Close and stiffen the inner side of a long welded side frame that carries one rail of a cutting machine. The frame has a lower chord 100 mm high with a 6 mm wall and 9 mm corner radii, and a top beam whose underside is 465 mm above the chord's underside, with a 10 mm wall and 15 mm corner radii. Their inner faces are flush. Two end posts stand 4050 mm apart, and their inner faces carry milled seats that must stay free. The drive pushes along the beam with up to 4.3 kN. The place is wet and gritty, and 120 are needed a year.

Without a skin, the push along the beam would bend the posts between beam and chord. A flat sheet welded to both carries it in shear instead: 4.3 kN over 3 x 4040 mm is under 0.4 N/mm². Stress therefore doesn't set the thickness. I take 3 mm S235, which can be welded to the 6 and 10 mm tube walls.

The sheet is 4040 mm long, so it stops 5 mm short of each post and leaves the milled seats alone. Alone it therefore doesn't quite close the side: at each post, whose corners have a 15 mm radius, a slot 10 mm wide at its narrowest and 365 mm high stays open between chord and beam, and lets water and grit in. So I have both slots filled with polyurethane sealant over a 13 mm closed-cell foam cord, once the frame is painted and before anything is bolted to the seats, which would partly cover them. The sealant laps onto the sheet's face and onto chord and beam at the slot's ends, and stays below the seats' faces. At 488 mm high it covers the chord and laps 21 mm onto the beam, past the beam's 15 mm corner radius and onto the flat. Its lower edge hangs 2 mm below the chord's underside, so the weld there is laid from below, in the groove between the sheet and the chord's rounded corner. It is a plain laser-cut rectangle with no bends or holes. At about 46 kg it is too big to tumble, so its edges are broken 0.3 mm by hand before it is welded in and painted.

CAD program (CadQuery, mm):

```python
"""Inner skin, about the middle of its length. z = 0 is the floor, and the chord's underside is at z = 245."""

import cadquery as cq

EDGE_BREAK = 0.3  # filed by hand on the cut edges of sheets, weldments and castings that are too large to tumble
FRAME_L = 4330
POST_D = 140
SKIN_T = 3
SKIN_Z0 = 243
SKIN_Z1 = 731
SKIN_GAP = 5  # to each post; the slot that it leaves is sealed over a foam cord after painting

half = FRAME_L / 2 - POST_D - SKIN_GAP

result = (
    cq.Workplane("XY", origin=(0, 0, SKIN_Z0))
    .box(SKIN_T, 2 * half, SKIN_Z1 - SKIN_Z0, centered=(True, True, False))
    .faces("<X or >X")
    .edges()
    .chamfer(EDGE_BREAK)
)
```
